On the rear of an outdoor robot, switch, sockets and gauge must sit behind the body's face, where nothing can knock them. I need the frame that joins their panel to the shell.

Take the middle of the shell's opening as datum. The shell is 2 mm aluminium. Its opening is 296 wide by 86 high, with 2 mm corners. The panel, 2 mm thick and 306 × 96, is screwed on from behind with 3.5 mm tapping screws at 294 × 84; they reach 11 mm beyond it. Parts on the panel take up a field of 260 × 62 and stand up to 18 mm in front of it.

Behind the shell you may use 320 × 110. The frame should also cover the opening's cut edge. The only load is the push and pull of plugs. Rain runs down the face. 60 a year.

Depth comes first: the tallest part stands 18 mm off the panel. The frame is 18 mm deep behind the shell, which with the shell's own 2 mm puts the panel 20 mm back from the outer face. Nothing then sticks out.

I print it in black PETG, flat on the panel side, with no supports. A mould would not pay for 60 frames a year.

The body measures 316 × 106 mm, which gives a flange 10 mm wide behind the shell for bonding. A nose of 295.2 × 85.2 passes through the opening with 0.4 mm of play a side and stands 1 mm proud, so it hides the cut edge and locates the frame while the adhesive sets. Its rim is chamfered by 0.8 mm.

The inside is 276 × 66 mm at the panel, clear of the field of parts. That leaves a wall 20 mm thick there, and the four 2.8 mm pilot holes run 13 mm deep near its middle.

Rain can get in over the rim. On a level floor it could lie against the joint with the panel and seep inside, so the floor falls by 2 mm from panel to rim, about 5° over its 21 mm, which still leaves 7.6 mm of nose below it. This gives the frame a right way up: its two square inner corners go at the bottom.

When the robot stands nose down on a steeper slope, water still runs back to the panel. The panel is therefore bedded in neutral-cure silicone when it is screwed on, and has to be cut free if it ever comes off.

The model, in CadQuery:

```python
"""Port well. Bonded behind the shell, with the port panel bedded in sealant on its back; z points out from the panel's face, y up."""

import cadquery as cq

SKIN = 2
PLAY = 0.2
PILOT = 2.8  # for 3.5 tapping screws
PORT_W = 296
PORT_H = 86
WELL_RIM, WELL_FLANGE, WELL_DEPTH, WELL_PROUD = 10, 10, 18, 1
WELL_FALL = 2  # of the floor, from panel to rim
PANEL_SCREWS = (PORT_W - 2, PORT_H - 2)


def block(width, height, depth, radius):
    """A block on the XY plane with rounded upright edges."""
    return (
        cq.Workplane("XY")
        .box(width, height, depth, centered=(True, True, False))
        .edges("|Z")
        .fillet(radius)
    )


floor, front = WELL_RIM - PORT_H / 2, WELL_DEPTH + SKIN + WELL_PROUD

well = (
    block(PORT_W + 2 * WELL_FLANGE, PORT_H + 2 * WELL_FLANGE, WELL_DEPTH, 6)
    .union(block(PORT_W - 4 * PLAY, PORT_H - 4 * PLAY, front, 2))
    .cut(block(PORT_W - 2 * WELL_RIM, PORT_H - 2 * WELL_RIM, 2 * WELL_DEPTH, 3))
)

# rain runs out over the rim; the square corners mark the bottom
fall = (
    cq.Workplane("YZ")
    .polyline([(0, 0), (0, front), (floor - WELL_FALL, front), (floor, 0)])
    .close()
    .extrude(PORT_W / 2 - WELL_RIM, both=True)
)
well = well.cut(fall).faces(">Z").edges().chamfer(0.8)

pilots = cq.Workplane("XY").rarray(*PANEL_SCREWS, 2, 2).circle(PILOT / 2).extrude(13)
result = well.cut(pilots)
```
